A robot's arm is pulled along its rails by a toothed belt. This piece clamps the belt to a steel shelf on the arm.

- Belt: HTD 3M, 3 mm pitch, 15 wide, body 1.125 thick without teeth. It lies with its smooth back on the shelf and its teeth up.
- Datum: middle of the belt's width y = 0, its back z = 0, middle of the shelf x = 0.
- Shelf: 40 long in x, flat from y = -18 to 9, with M3 threads at x = ±12, y = -12.
- Pull along x: 60 N in use, 110 N at the peak, in both directions, without slip.
- The belt's other run passes 18 above z = 0. A fixed beam stands at y = 18.
- Dry indoor use. 150 a year.

Friction alone would make 110 N depend on screw torque, so I let the teeth carry it. Thirteen grooves at 3 mm pitch take thirteen teeth, 8.5 N each at the peak.

The jaw's length sets their number. It is 40 long, so the belt's teeth at x = ±18 lie under it too. With only eleven grooves they would meet solid ends, where the gap is 0.925 and a tooth alone is about 1.2 high, and the jaw couldn't close. So the grooves run from x = -18 to 18, and leave 1 of metal at each end.

The jaw is milled from aluminium bar in two set-ups, 40 x 24 x 6. Both threads lie on one side of the belt, so that side becomes a solid foot 7.5 wide which stands on the shelf. Over the belt the underside is relieved by 0.925. The belt's body is 1.125, so closing the screws squeezes it by 0.2 and no more, however hard they are tightened.

The grooves are 2 wide and 1.3 deep, open at the far edge and rounded at their closed ends for a small cutter. About 3.8 of metal remains above them. With screw heads the clamp stands 9 high, well under the other run.

The part in build123d (millimetres):

```python
"""Belt jaw. Squeezes the belt on the arm's shelf, and takes thirteen of its HTD 3M teeth in its grooves.

Drawn at its place in the machine: the middle of the belt's width lies at y = BELT_Y, and the belt's back at z = BELT_BACK.
"""

import math
from typing import NamedTuple
from build123d import *

RIGHT = (1, 0, 0)
BACK = (0, 1, 0)
UP = (0, 0, 1)
DOWN = (0, 0, -1)
BOTH = (-1, 1)
CUT = Mode.SUBTRACT
HOME = Location()


def row(count, pitch, middle=0):
    return [middle + (k - (count - 1) / 2) * pitch for k in range(count)]


def about(middle, *offsets):
    return [middle + side * offset for offset in offsets for side in BOTH]


CLEAR = {2: 2.4, 2.5: 2.9, 3: 3.4, 4: 4.5, 5: 5.5, 6: 6.6, 8: 9}
COUNTERBORE = {2: 4.4, 3: 6.5, 4: 8.2}
CAP = "ISO4762"
SUNK = "ISO10642"
BELT_Y = 214
BELT_Z = 858
BELT_PITCH = 3
BELT_TEETH = 20
BELT_R = BELT_PITCH * BELT_TEETH / math.tau
BELT_BACK, BELT_BODY, BELT_SQUEEZE = BELT_Z - BELT_R - BELT_PITCH / 4, 3 * BELT_PITCH / 8, 0.2  # the lower run between its teeth


class Screws(NamedTuple):
    """A set of like screws. heads: where each bears; way: from head to tip; grip: what it passes before it bites; sunk: its counterbore."""
    kind: str
    m: float
    length: float
    grip: float
    way: tuple
    heads: list
    sunk: float = 0

    def nuts(self, frame=HOME, behind=0):
        return [frame * facing(Vector(head) + Vector(self.way) * (self.grip + behind), self.way) for head in self.heads]

    def places(self, *frames):
        return [frame * facing(head, -Vector(self.way)) for frame in frames or [HOME] for head in self.heads]


def facing(point, way):
    """A place at the point, with its z along the way."""
    way = Vector(way)
    return Location(Plane(point, x_dir=BACK if abs(way.X) > 0.9 else RIGHT, z_dir=way))


def outline(*corners):
    """A closed sketch through corners (a, b) or (a, b, radius)."""
    points, turns = [Vector(c[0], c[1]) for c in corners], []
    for k, (corner, point) in enumerate(zip(corners, points)):
        back, on = (points[k - 1] - point).normalized(), (points[(k + 1) % len(points)] - point).normalized()
        if len(corner) > 2 and corner[2] > 0:
            half = math.acos(back.dot(on)) / 2
            leg, rise = corner[2] / math.tan(half), corner[2] / math.sin(half) - corner[2]
            turns.append((point + back * leg, point + (back + on).normalized() * rise, point + on * leg))
        else:
            turns.append((point,))
    edges = []
    for turn, following in zip(turns, turns[1:] + turns[:1]):
        if len(turn) == 3:
            edges.append(Edge.make_three_point_arc(*turn))
        if (following[0] - turn[-1]).length > 1e-6:
            edges.append(Edge.make_line(turn[-1], following[0]))
    return Face(Wire(edges))


def oblong(a0, a1, b0, b1, r=0):
    return [(a0, b0, r), (a1, b0, r), (a1, b1, r), (a0, b1, r)]


def slab(axis, start, end, corners, mode=Mode.ADD):
    """Extrudes an outline along an axis. Its corners are (y, z) for "x", (x, z) for "y" and (x, y) for "z"."""
    plane, way = {"x": (Plane.YZ.offset(start), RIGHT), "y": (Plane.XZ.offset(-start), BACK), "z": (Plane.XY.offset(start), UP)}[axis]
    extrude(plane * outline(*corners), amount=abs(end - start), dir=Vector(way) * math.copysign(1, end - start), mode=mode)


def block(x0, x1, y0, y1, z0, z1, mode=Mode.ADD):
    with Locations(((x0 + x1) / 2, (y0 + y1) / 2, (z0 + z1) / 2)):
        Box(abs(x1 - x0), abs(y1 - y0), abs(z1 - z0), mode=mode)


def rods(points, way, d, length, mode=Mode.ADD):
    with Locations(*[facing(point, way) for point in points]):
        Cylinder(d / 2, length, align=(Align.CENTER, Align.CENTER, Align.MIN), mode=mode)


def drill(points, way, d, depth):
    rods(points, way, d, depth, CUT)


def clearance(*sets):
    """The holes that screws pass, with their countersinks and counterbores."""
    for s in sets:
        drill(s.heads, s.way, CLEAR[s.m], s.grip)
        if s.kind == SUNK:
            with Locations(*[facing(head, s.way) for head in s.heads]):
                Cone(1.12 * s.m, CLEAR[s.m] / 2, 1.12 * s.m - CLEAR[s.m] / 2, align=(Align.CENTER, Align.CENTER, Align.MIN), mode=CUT)
        if s.sunk:
            drill(s.heads, -Vector(s.way), COUNTERBORE[s.m], s.sunk)


JAW_SCREWS = Screws(CAP, 3, 10, 6, DOWN, [(x, BELT_Y - 12, BELT_BACK + 6) for x in about(0, 12)])

low, land, top = BELT_BACK, BELT_BACK + BELT_BODY - BELT_SQUEEZE, JAW_SCREWS.heads[0][2]
with BuildPart() as part:
    block(-20, 20, BELT_Y - 16, BELT_Y + 8, low, top)
    block(-20, 20, BELT_Y - 8.5, BELT_Y + 8, low, land, CUT)
    for x in row(13, BELT_PITCH):  # one for every tooth under the jaw
        slab("z", low, land + 1.3, oblong(*about(x, 1), BELT_Y - 8.5, BELT_Y + 10, 0.9), CUT)
    clearance(JAW_SCREWS)

result = part.part
```
